- Joins a sprinkler to the top of a stand's water riser. A plastic hub is moulded round it.
- Datum: the riser's upper tip, heights upward.
- Riser, from below: a plain spigot 18.4 mm across for 7 mm, then an M20×1 thread down to −27 mm. Its bore is 16 mm.
- The riser is screwed home with thread locker, then backed off by up to a third of a turn to point its lower end. It must stay tight.
- Seal: an 18 × 1.5 mm O-ring on the spigot.
- Sprinkler, from above: male 1/2-14 NPT, entering up to 13.6 mm. The mouth is at +21.5 mm.
- Room: 30 mm across, but 24 mm below −16 mm, and nothing below −30 mm.
- Loads: 5.5 bar of water; the spanner's torque must pass into the hub.
- Clear bore 12.7 mm or more. Outdoors, always wet.
- 50,000 a year.

Two threads and a seal bore in constant water point to free-cutting brass. The socket is turned from hollow bar, the riser's end in one chucking and the sprinkler's in the next.

A 1.5 mm web with a 15 mm hole parts the two ends and stops the riser's tip. Below it the O-ring sits in a groove 20.8 mm across. That leaves 1.2 mm beside the spigot and squeezes the 1.5 mm cord by 20%. Because the seal is radial, backing the riser off by 0.33 mm does not disturb it. Off its seat the thread has no preload, so the thread locker is what keeps the riser tight. The thread for the riser is 18.2 mm long and ends in a relief.

The taper port is 16 mm deep, more than the 13.6 mm a sprinkler needs, with a relief behind it.

Outside, a 27 mm barrel is knurled to pass torque into the hub, and a groove 3 mm wide and 1 mm deep anchors it endways. The lowest part narrows to a 22.5 mm neck, which carries the riser's thread down where the hub is slim.

CAD program (CadQuery, mm):

```python
"""Socket, with z upward from its lower end. The riser's upper tip, from which the brief counts heights, is at z = 25.5."""

import cadquery as cq

PLAY = 0.2
SOCKET_D = 27
SOCKET_L = 47
SOCKET_WEB = 1.5
SOCKET_SEAT = 20
WEB_BORE = 15
NECK_D, NECK_L, NECK_ROOT = 22.5, 10, 0.8  # carries the riser's thread down into the hub's sleeve
NPT_PITCH_D = 19.77
NPT_TAPER = 1 / 16
NPT_L, NPT_MOUTH_D, NPT_RELIEF_D = 16, 22, 20.4  # a sprinkler head goes in 8.1 by hand and 13.6 with a spanner
GLAND_D, GLAND_W, GLAND_LAND, GLAND_BORE = 20.8, 2.15, 1.5, 18.6  # the O-ring's groove: squeezes the 1.5 mm cord 20% and is 70% full
ANCHOR_W, ANCHOR_DEPTH, ANCHOR_Z = 3, 1, 25
RISER_D = 20
SEAT_Z = SOCKET_L - SOCKET_SEAT - SOCKET_WEB  # the riser's seat in the socket
GLAND_Z = SEAT_Z - GLAND_LAND - GLAND_W
RELIEF_Z = GLAND_Z - GLAND_LAND - GLAND_W


def turned(points):
    """A closed profile of (radius, z), revolved about z."""
    return cq.Workplane("XZ").polyline(points).close().revolve(360, (0, 0, 0), (0, 1, 0))


def socket_blank():
    """The socket's outside: a neck, then a barrel with a groove that anchors it in the hub. The barrel's knurl is not drawn."""
    r, low, high = SOCKET_D / 2, ANCHOR_Z - ANCHOR_W / 2, ANCHOR_Z + ANCHOR_W / 2
    return turned([(0, 0), (NECK_D / 2, 0), (NECK_D / 2, NECK_L - NECK_ROOT), (NECK_D / 2 + NECK_ROOT, NECK_L), (r, NECK_L),
                   (r, low), (r - ANCHOR_DEPTH, low), (r - ANCHOR_DEPTH, high), (r, high), (r, SOCKET_L), (0, SOCKET_L)])


port, sink = SOCKET_L - NPT_L, (NPT_MOUTH_D - WEB_BORE) / 2
bores = [  # diameter, from, to
    (WEB_BORE, 0, SOCKET_L), (RISER_D, 0, RELIEF_Z), (RISER_D + PLAY, RELIEF_Z, RELIEF_Z + GLAND_W),
    (GLAND_BORE, 0, SEAT_Z), (GLAND_D, GLAND_Z, GLAND_Z + GLAND_W), (NPT_RELIEF_D, SOCKET_L - SOCKET_SEAT, port)]
socket = socket_blank()
for d, low, high in bores:
    socket = socket.cut(cq.Workplane("XY", origin=(0, 0, low)).circle(d / 2).extrude(high - low))

# the taper thread is cut to its full form, and drawn as its pitch cone
socket = socket.cut(cq.Workplane(obj=cq.Solid.makeCone(
    (NPT_PITCH_D - NPT_L * NPT_TAPER) / 2, NPT_PITCH_D / 2, NPT_L, pnt=cq.Vector(0, 0, port))))
socket = socket.cut(cq.Workplane(obj=cq.Solid.makeCone(
    WEB_BORE / 2, NPT_MOUTH_D / 2, sink, pnt=cq.Vector(0, 0, SOCKET_L - sink))))
socket = socket.faces("<Z").edges(cq.selectors.RadiusNthSelector(0)).chamfer(0.2)

result = socket
```
